A sweeping robot's roller brush is changed from the side, and this part closes the open end of its trough and brings the brush out. Take the floor under the drive axle as datum, with u outward from the centre line, y rearward and z up. The trough ends at u 138 and spans y 87.5 to 162.5, z 14 to 68. The brush turns on a pin at y 125, z 30, which has an M5 thread in its end.

The trough offers a 4 mm dowel at y 102, z 62.5 and an M5 thread at y 155.5, z 61.5. A hand reaches in through a hatch at u 270, under a plate at z 100. On its way out the part passes a tyre 200 mm across, centred at y 0, z 100, from u 218 to 262. Behind its way stands a castor that swivels about u 182, y 230; its wheel is 75 mm high and sweeps 68 mm round that axis. A jammed brush loads the pin with up to 33 N. At least 10 mm must stay free above the floor. 300 a year.

One flat plate with one bent tongue does everything asked, so it is laser cut from 3 mm mild steel, bent and powder coated. The plate covers y 87.5 to 163.5 and z 12 to 68.

A square upper front corner would lie 93 mm from the wheel's axis, inside the 100 mm tyre. Cutting it off by 10 × 24 mm moves the edge out to 102 mm, and the cover slides past with the brush on it. The castor is in the way only when its wheel points forward: it then reaches y 162 and catches the cover's rear edge by 1.5 mm. So the robot is first driven 200 mm forward, which swings that wheel to the rear.

A 4.2 mm hole finds the dowel, and a 5.5 mm hole takes the one screw that has to be undone. The dowel's hole is plugged for the powder coating, as 0.08 mm on its wall would leave only 0.04 mm of play. Dowel and screw lie 53.5 mm apart, which keeps the plate from turning. A third hole holds the brush's pin. The tongue is 28 mm wide and runs out to u 240, where a hand in the hatch reaches it 30 mm behind the skin. Its end is rounded and has an 18 mm eye to pull by.

The part in CadQuery (millimetres):

```python
"""End cover. It is drawn at negative x: the brief's u is -x here, y and z are the same."""

import cadquery as cq

PLATE_T = 3
THIN = 2
ROLLER_D = 60
ROLLER_Y = 125
TROUGH_R = 35
SKIN = 2.5
ROLLER_Z = ROLLER_D / 2
HOOD_X = 140
HOOD_BACK = ROLLER_Y + TROUGH_R + SKIN
HOOD_FOOT = 12
HOOD_TOP = 70
END_X, END_BEVEL, END_DOWEL, END_SCREW = HOOD_X - THIN, (10, 24), (ROLLER_Y - 23, 62.5), (ROLLER_Y + 30.5, 61.5)  # the bevel passes the tyre; y, z
PULL_Y, PULL_Z, PULL_W, PULL_END, PULL_EYE = ROLLER_Y - 1, 73.5, 28, 240, 18
DOWEL_D = 4
SHROUD_FRONT = ROLLER_Y - TROUGH_R - SKIN
SHROUD_TOP = HOOD_TOP - THIN
SHROUD_BOSS = (11, 13)
CLEAR = {3: 3.4, 4: 4.5, 5: 5.5, 6: 6.6}  # clearance holes

IDLE_END = (ROLLER_Y, ROLLER_Z)
BOSS_Z = SHROUD_TOP - SHROUD_BOSS[1]

back = HOOD_BACK + 1
plate = (
    cq.Workplane("YZ", origin=(-END_X - PLATE_T, 0, 0))
    .polyline([
        (SHROUD_FRONT, HOOD_FOOT),
        (back, HOOD_FOOT),
        (back, SHROUD_TOP),
        (SHROUD_FRONT + END_BEVEL[0], SHROUD_TOP),
        (SHROUD_FRONT, SHROUD_TOP - END_BEVEL[1]),
    ])
    .close()
    .extrude(PLATE_T)
    .edges("|X")
    .fillet(2)
    .pushPoints([END_DOWEL])
    .circle((DOWEL_D + 0.2) / 2)
    .cutBlind(PLATE_T)
    .pushPoints([IDLE_END, END_SCREW])
    .circle(CLEAR[5] / 2)
    .cutBlind(PLATE_T)
)

# Sheet of thickness PLATE_T, bent at an inside radius of PLATE_T
inner, outer = -END_X - PLATE_T, -END_X
top, under = PULL_Z + PLATE_T / 2, PULL_Z - PLATE_T / 2
bend_x, bend_z = inner - PLATE_T, under - PLATE_T
pull = (
    cq.Workplane("XZ", origin=(0, PULL_Y, 0))
    .moveTo(outer, BOSS_Z)
    .lineTo(outer, bend_z)
    .tangentArcPoint((bend_x, top), relative=False)
    .lineTo(-PULL_END, top)
    .lineTo(-PULL_END, under)
    .lineTo(bend_x, under)
    .tangentArcPoint((inner, bend_z), relative=False)
    .lineTo(inner, BOSS_Z)
    .close()
    .extrude(PULL_W / 2, both=True)
    .edges("|Z and <X")
    .fillet(10)
    .faces(">Z")
    .workplane(origin=(PULL_W / 2 - PULL_END, PULL_Y, top))
    .hole(PULL_EYE)
)

result = plate.union(pull)
```
